A service door that folds down is held open by a telescopic friction stay. This part joins the stay's end to the door.

- It sits on the inner face of a 20 mm square steel tube that runs up the door's edge.
- The stay turns on a shoulder screw with an M5 thread 7 mm long. The screw's axis is 10 mm off the tube's face and runs across the door.
- The screw's shoulder must bear 12 mm from the side of the tube that faces the door's middle. Nothing may stand past the tube's other side.
- The stay holds 60 N. Its eye is 10 mm wide, on the side toward the door's middle.
- Indoors, 300 a year.

The screw decides the thickness, not the load. From the shoulder's seat to the tube's far side there are 8 mm, and a plate that thick takes the whole 7 mm thread. The stay's 60 N acts about 9 mm from the plate's middle, which is 0.54 N m. On a section 24 mm wide and 8 thick that is about 2 MPa.

The lug is laser cut from S235 so that it welds to the tube, then drilled and tapped M5 right through. It measures 22 x 24 mm. The hole is 10 mm from the straight edge that is welded, and 12 mm from the free end, whose corners are rounded to 8 mm so that they don't catch a hand reaching in. The thread is masked when the door is coated.

The part in CadQuery (millimetres):

```python
"""Door lug. The screw's axis is x = y = 0, its shoulder bears on z = 0, and the edge welded to the tube is at x = -10."""

import cadquery as cq

SHEET = 1.2
BRACE = 20
DOOR_STAY_PINS = ((100, 355), (SHEET + BRACE + 10, 190))
LUG_W = 24
LUG_T = 8
STAY_LUG_TAPS = [(0, 0)]  # M5, tapped right through
reach = DOOR_STAY_PINS[1][0] - SHEET - BRACE

lug = (
    cq.Workplane("XY", origin=(-reach, 0, 0))
    .box(reach + LUG_W / 2, LUG_W, LUG_T, centered=(False, True, False))
    .edges("|Z and >X")
    .fillet(8)
    .faces(">Z")
    .workplane(origin=(0, 0, 0))
    .pushPoints(STAY_LUG_TAPS)
    .hole(5)
)

result = lug
```
